- Job: locate a robot's cast base on its steel floor plate, so that the robot can be lifted off and put back in the same place. Eight bolts do the clamping.
- Two are used per robot, 790 mm apart across the base; 2,000 a year.
- Datum: the joint face between plate and base.
- Below it, the plate has a blind bore of 45 mm, 20 mm deep. The part stays in the plate for good.
- Above it, the base has a bore of 45 mm, 16 mm deep, which must slide on and off. A 30 mm hole continues upward from there and has to stay open.
- Both bores have a 1 mm chamfer at the mouth.
- If the bolts slip, the turning axis's 12,000 N m peak puts 15 kN sideways on each.
- Indoors, with some coolant on the floor.

One end has to stay put and the other has to let go, so the outside has two diameters. The lower 20 mm is 45.06 mm, a press fit in the plate. The upper 14 mm is 44.96 mm, which leaves 0.04 mm for the base to slide over. It ends 2 mm short of the bore's floor, so the base rests on its machined face and never on the sleeve.

Two sleeves left round could keep the base from going on. Plate and base are bored apart, and the spacing of their bores could then differ by only 0.04 mm; with ±0.05 mm on each 790 mm it can differ by 0.1 mm. So one sleeve of each pair has its upper 14 mm relieved 0.2 mm deep all round, except for two opposite lands 20° wide, which is 7.8 mm. It is pressed in with the lands facing at right angles to the line between the sleeves. The spacing may then differ by 0.13 mm, or by 0.1 mm if the lands sit 4° askew, and the base still cannot turn. One land takes that sleeve's 15 kN on about 95 mm² of the base's bore; that is 160 MPa, which cast iron bears. The designers of plate and base are each asked for 790 ±0.05 mm between the bores: the medium general tolerance is ±0.8 mm at this length, far more than the lands can take up.

The 30 mm bore continues the hole above. That leaves a wall of 7.5 mm and about 880 mm² at the joint, or 7.3 mm and 855 mm² on the relieved sleeve; 15 kN gives at most 18 MPa in shear, little for C45.

Everything but the relief is round and on one axis, so all the sleeves are turned from bar alike; the relief between the lands is milled afterwards, on half of them. The ends have 0.8 mm chamfers, which start the press fit and guide the base on.

The model, in build123d, is the relieved sleeve; with RELIEVED = False it is the round one:

```python
"""Guide sleeve. z = 0 is its lower end, 20 mm below the joint face; the base lies toward +Z."""

from collections import namedtuple
from math import acos, sin, tan
from build123d import *

HERE = Location()
Round = namedtuple("Round", "outside inside edge", defaults=[(), 0.8])  # steps of (diameter, length[, end diameter]) from z = 0


def outline(corners):
    """A face through corners (x, y) or (x, y, radius)."""
    turns = []
    for a, b, c in zip([corners[-1], *corners], corners, [*corners[1:], corners[0]]):
        p = Vector(*b[:2])
        u, v = (Vector(*a[:2]) - p).normalized(), (Vector(*c[:2]) - p).normalized()
        half = acos(u.dot(v)) / 2
        turns.append([p + u * (b[2] / tan(half)), p + (u + v).normalized() * (b[2] / sin(half) - b[2]), p + v * (b[2] / tan(half))] if len(b) > 2 else [p])
    return closed(turns)


def closed(turns):
    edges = []
    for turn, following in zip(turns, [*turns[1:], turns[0]]):
        edges += [Edge.make_three_point_arc(*turn)] if len(turn) > 1 else []
        edges.append(Edge.make_line(turn[-1], following[0]))
    return Face(Wire(edges))


def turned(corners, place=HERE, mode=Mode.ADD, arc=360):
    """Revolves a half section (r, z[, radius]) about the place's Z axis."""
    revolve(place * (Plane.XZ * outline(corners)), place.z_axis, arc, mode=mode)


def contour(steps, edge, inside=False):
    """One side of a turned piece's half section as (r, z), with every outer corner chamfered."""
    out, z, into = [], 0, 1 if inside else -1
    for k, (d, length, *cone) in enumerate(steps):
        r0, r1 = d / 2, (cone[0] if cone else d) / 2
        drop0 = into * ((steps[k - 1][2] if len(steps[k - 1]) > 2 else steps[k - 1][0]) / 2 - r0) if k else 2 * edge
        drop1 = into * (steps[k + 1][0] / 2 - r1) if k + 1 < len(steps) else 2 * edge
        c0, c1 = (max(min(edge, drop / 2), 0) * bool(d and not cone) for drop in (drop0, drop1))
        out += [(r0 + into * c0, z), (r0, z + c0), (r1, z + length - c1), (r1 + into * c1, z + length)]
        z += length
    return list(dict.fromkeys(out))


def length_of(shape):
    return sum(step[1] for step in shape.outside)


def half_section(shape):
    return contour(shape.outside, shape.edge) + contour(shape.inside or [(0, length_of(shape))], shape.edge, True)[::-1]


def lathe(shape):
    turned(half_section(shape))


GUIDE_SLEEVE = Round([(45.06, 20), (44.96, 14)], [(30, 34)])
RELIEVED = True  # one sleeve of each pair; the other stays round
RELIEF, LAND = 0.2, 20  # depth, and each land's width in degrees; the lands face along Y, and the other sleeve lies along X
shape = GUIDE_SLEEVE

with BuildPart() as part:
    lathe(shape)
    if RELIEVED:
        (_, joint), (d, _) = shape.outside
        r, top = d / 2 - RELIEF, length_of(shape)
        for start in (LAND / 2 - 90, LAND / 2 + 90):
            turned([(r, joint), (r + 1, joint), (r + 1, top), (r, top)], Rot(0, 0, start), Mode.SUBTRACT, 180 - LAND)

result = part.part
```
